- A bare upright on the side table of a robot demonstration cell, free for whatever light item a trainer wants to clamp to it.
- It stands on the middle of a 92 x 64 mm aluminium foot, 6.35 mm thick. The foot's M6 screws are at x ±32, y ±20, with 10 mm heads.
- A small aluminium gusset, 14 mm long and 46 mm high, supports it on one side; its upright edge is 10 mm from the mast's axis.
- Height: 250 to 320 mm.
- Someone may lean on the top with 100 N.
- Ten a year, in a dry room.

Flat sides suit clamps and give the gusset something to join, so the mast is a rectangular tube. It is 20 mm wide, which puts its face on the gusset, and 30 mm deep. Both sizes stay clear of the foot's screw heads.

Leaning on the top of a 290 mm mast gives 100 × 0.29 = 29 N m at the foot. Across the narrow side of the tube, with its 2 mm wall, that is 26 MPa. This leaves a wide margin even where welding has softened the metal.

The material is aluminium 6061-T6, so that it can be welded to foot and gusset. The tube only needs two square saw cuts, whose edges are then broken 0.3 mm by hand, inside and out, since a hand may lean on the top. Indoors it stays bare.

The part in CadQuery (millimetres):

```python
"""Mast."""

import cadquery as cq

WIDTH = 20
DEPTH = 30
WALL = 2
LENGTH = 290

result = (
    cq.Workplane("XY")
    .rect(WIDTH, DEPTH)
    .rect(WIDTH - 2 * WALL, DEPTH - 2 * WALL)
    .extrude(LENGTH)
)
```
